Enclose a gear pair with its grease, against a flat drive plate that forms the inner wall. Origin: wheel axle at the plate's outer face; y up, z outward.

Inside: a 63 mm gear on the axle, a 33 mm pinion at y 45, and a shaft end reaching z 18. Four motor screws have their heads on the plate, 7.6 mm across and 2.2 mm high, on a 35 mm circle round the pinion's axis. A 50 mm hub leaves through the outer wall, past a 50 × 58 × 4 shaft seal that must run within 0.2 mm of the axle. The plate has 4.5 mm holes at (±36.5, −10) and (±24, 57), and 4 mm dowels standing 4 mm proud at (±35.5, 14).

The wheel's rim turns from z 25 on. Neighbours limit you to x ±43, 38 mm below the axle and 72 above. The wheel runs through mop water and grit; no outside load acts on the case. 40 a year.

The seal's position decides how this is made. I mill it from solid 6061 and cut the seal's seat and the dowel holes in one set-up, from the open side, so nothing is lost in turning the piece over. At 40 a year a casting would still need the same machining.

The cavity follows the gears, 33 mm radius round the axle and 22 round the pinion, 19 mm deep, with walls of 2.5 mm. That leaves 1.5 mm over the large gear, 0.7 mm outside the motor's screw heads, which set the smaller radius, and 1 mm beyond the shaft end.

The outer wall is 5 mm: 4 mm of seat for the seal, pressed in from inside past a chamfer, then a 1 mm rim. The rim's 51 mm hole clears the hub by 0.5 mm and keeps grit off the lip. The case ends at z 24, 1 mm short of the rim of the wheel.

Four bosses have blind M4 threads, so no screw hole can leak. The dowel holes are 4.05 mm, a close slip fit.

CAD program (CadQuery, mm):

```python
"""Gear case. Shuts the gears in with their grease. Its rim is bedded on the drive plate in sealant at z = 0, where two dowels centre it on the axle.
The hub leaves through a lip seal, which lies behind a rim that keeps grit off it."""

from math import acos, atan2, cos, hypot, sin
import cadquery as cq

TAP_DRILL = {3: 2.5, 4: 3.3, 5: 4.2, 6: 5, 8: 6.8}
TAP_RUN_OUT, LEAD_IN = 2.5, 0.5
DOWEL_PROUD = 4
DOWEL_SLIP = 4.05
MODULE = 1.5
GEAR_TEETH = 40
PINION_TEETH = 20
MOTOR_RISE = MODULE * (GEAR_TEETH + PINION_TEETH) / 2
CASE_ROOM, CASE_WALL, CASE_DEPTH, CASE_H, CASE_BOSS, CASE_THREAD_L = (33, 22), 2.5, 19, 24, 5, 8  # the gear case: its room about the axle and about the motor
CASE_SCREWS, CASE_DOWELS = [(36.5, -10), (24, 57), (-24, 57), (-36.5, -10)], [(35.5, 14), (-35.5, 14)]
HUB_SEAL_D = 58
HUB_SEAL_W = 4
CASE_BORE = 51


def belt_round(circles):
    """The outline that a band takes round circles (x, y, r), given counter-clockwise."""
    runs = []
    for (x0, y0, r0), (x1, y1, r1) in zip(circles, circles[1:] + circles[:1]):
        turn = atan2(y1 - y0, x1 - x0) - acos((r0 - r1) / hypot(x1 - x0, y1 - y0))
        runs.append(((x0 + r0 * cos(turn), y0 + r0 * sin(turn)), (x1 + r1 * cos(turn), y1 + r1 * sin(turn))))
    outline = cq.Workplane("XY").moveTo(*runs[0][0])
    for run, following in zip(runs, runs[1:] + runs[:1]):
        outline = outline.lineTo(*run[1]).tangentArcPoint(following[0], relative=False)
    return outline.close()


def gear_room():
    """The outline round both gears, with the wheel's axle at the origin."""
    return belt_round([(0, 0, CASE_ROOM[0]), (0, MOTOR_RISE, CASE_ROOM[1])])


def case_outline():
    rear, front = ([(*centre, CASE_BOSS) for centre in (CASE_SCREWS[2 * k], CASE_DOWELS[k], CASE_SCREWS[2 * k + 1])] for k in (0, 1))
    return belt_round([(0, 0, CASE_ROOM[0] + CASE_WALL), *rear, (0, MOTOR_RISE, CASE_ROOM[1] + CASE_WALL), *front])


case = (
    case_outline().extrude(CASE_H)
    .cut(gear_room().extrude(CASE_DEPTH))
    .cut(cq.Workplane("XY").circle(HUB_SEAL_D / 2).extrude(CASE_DEPTH + HUB_SEAL_W))
    .cut(cq.Workplane("XY").circle(CASE_BORE / 2).extrude(CASE_H))
)
case = (
    case.edges("%CIRCLE").edges(cq.selectors.NearestToPointSelector((0, 0, CASE_DEPTH))).chamfer(LEAD_IN)
    .pushPoints(CASE_SCREWS).circle(4 / 2).cutBlind(CASE_THREAD_L)
    .pushPoints(CASE_SCREWS).circle(TAP_DRILL[4] / 2).cutBlind(CASE_THREAD_L + TAP_RUN_OUT)
    .pushPoints(CASE_DOWELS).circle(DOWEL_SLIP / 2).cutBlind(DOWEL_PROUD + 2)
)

result = case
```
